Background: a toothed aluminium arm slides inside a round bore, and the pinion that it meshes with pushes it outwards against the wall. This part takes the push between the arm's back and the bore.

Requirements:
- Bore 42 mm, anodised aluminium.
- The arm's back has a flat, 18.6 mm from the bore's axis, 16 mm long and 15 mm wide. It may be drilled up to 3 mm deep.
- Up to 710 N, pressing outwards.
- Strokes of 14 mm in both directions; it must neither shift nor turn on the arm.
- One greasing for life, at -20 to +80 °C.
- Fitted at the bench with a small hand press.
- 20,000 a year.

The push is moderate and the sliding slow, so a small moulded acetal block is enough. It covers 14 x 12 mm of the flat, which gives 710 / 168 = 4.2 MPa.

Its crown has a radius of 20.9 mm, just under the bore's 21 mm, so it bears on its middle and not on its edges. That makes it 2.3 mm high above the flat and leaves 0.1 mm of play.

Two pegs hold it, 7 mm apart across the arm. One peg would let the pad turn, and then the crown would no longer follow the bore. The pegs are 3.1 mm thick for 3 mm holes, so they go in with the hand press and need no glue or screw. They are 2.5 mm long and do not touch the bottom of a 3 mm hole. Their ends are chamfered to start easily.

The model, in build123d:

```python
"""Rack pad. Lies on the arm's flat at z = 0, held by its pegs; its crown runs on the bore."""

from build123d import *

EDGE = 0.3  # broken edges
BORE = 42
RING_PLAY = 0.2
SEAT_X = 18.6
PAD_L = 14
PAD_W = 12
PAD_R = 1.5
PEG_D = 3
PEG_PRESS = 0.1
PEG_L = 2.5
PEG_PITCH = 7
DRAFT = 1.5
HANGING = (Align.CENTER, Align.CENTER, Align.MAX)

with BuildPart() as pad:
    with BuildSketch():
        RectangleRounded(PAD_L, PAD_W, PAD_R)
    extrude(amount=BORE / 2 - SEAT_X, taper=DRAFT)
    with Locations((0, 0, -SEAT_X)):
        Cylinder((BORE - RING_PLAY) / 2, 2 * PAD_L, rotation=(0, 90, 0), mode=Mode.INTERSECT)
    with GridLocations(0, PEG_PITCH, 1, 2):
        Cylinder((PEG_D + PEG_PRESS) / 2, PEG_L, align=HANGING)
    chamfer(pad.edges().group_by(Axis.Z)[0], EDGE)

result = pad.part
```
